- Anchors one plastic fitting of an air chain to a glove's cloth, from the inside, mostly next to the skin.
- The cloth is neoprene, 3 thick in most places and 2 in some, with two punched 3 mm holes 6 apart. The nearest seam or edge is 6 from a hole's centre.
- On the outside lies the fitting's sole, 1.8 thick, with two 3.1 mm holes that take cement. Above the sole 0.8 is free on the thick cloth and 1.3 on the thin.
- At worst the fitting pulls the pair outward with 28 N and pushes sideways with 23 N.
- Damp skin rests on it for an hour a day.
- 660,000 a year, all alike.

One moulded PC-ABS piece can be pushed through the cloth and cemented to the sole, with no sewing. Each stud is 3 mm thick, so 28 N gives 2 MPa in the pair.

The length follows from the cloth. I want it squeezed by 40%, so that the grip doesn't hang on the holes alone: 3 × 0.6 + 1.8 = 3.6, flush with the sole's top. On 2 mm cloth squeezed alike the tips stand 0.6 proud, inside the 1.3 that is free. The tips have a 0.3 chamfer to find their holes.

The plate is 11.5 x 7.5 x 1.2. It spreads the pull over about 64 mm² of cloth, or 0.44 MPa, and reaches only 3.75 toward a seam 6 away. Its corners are R3 and the rim on the skin side is rounded 0.8. The mould is gated on a stud's tip, where the gate mark touches neither cloth nor skin.

The model, in CadQuery:

```python
"""Stud plate."""

import cadquery as cq

FINGER_CLOTH = 3  # cuff, finger backings and sleeves
FOOT_WALL = 1.8
STUD_D = 3
STUD_PITCH = 6
STUD_LEAD = 0.3
STUD_PLATE, STUD_PLATE_R, SQUEEZE = (11.5, 7.5, 1.2), 3, 0.4  # their plate lies under the cloth and squeezes it against the sole
STUD_L = FINGER_CLOTH * (1 - SQUEEZE) + FOOT_WALL
STUDS = [(side * STUD_PITCH / 2, 0) for side in (-1, 1)]


def make_stud_plate():
    """Its studs stand on z = 0; the face toward the hand is smooth, with a round rim"""
    plate = (
        cq.Workplane("XY")
        .rect(*STUD_PLATE[:2])
        .extrude(-STUD_PLATE[2])
        .edges("|Z")
        .fillet(STUD_PLATE_R)
        .faces("<Z")
        .edges()
        .fillet(0.8)
    )
    studs = cq.Workplane("XY").pushPoints(STUDS).circle(STUD_D / 2).extrude(STUD_L)
    return plate.union(studs).faces(">Z").edges().chamfer(STUD_LEAD)


result = make_stud_plate()
```
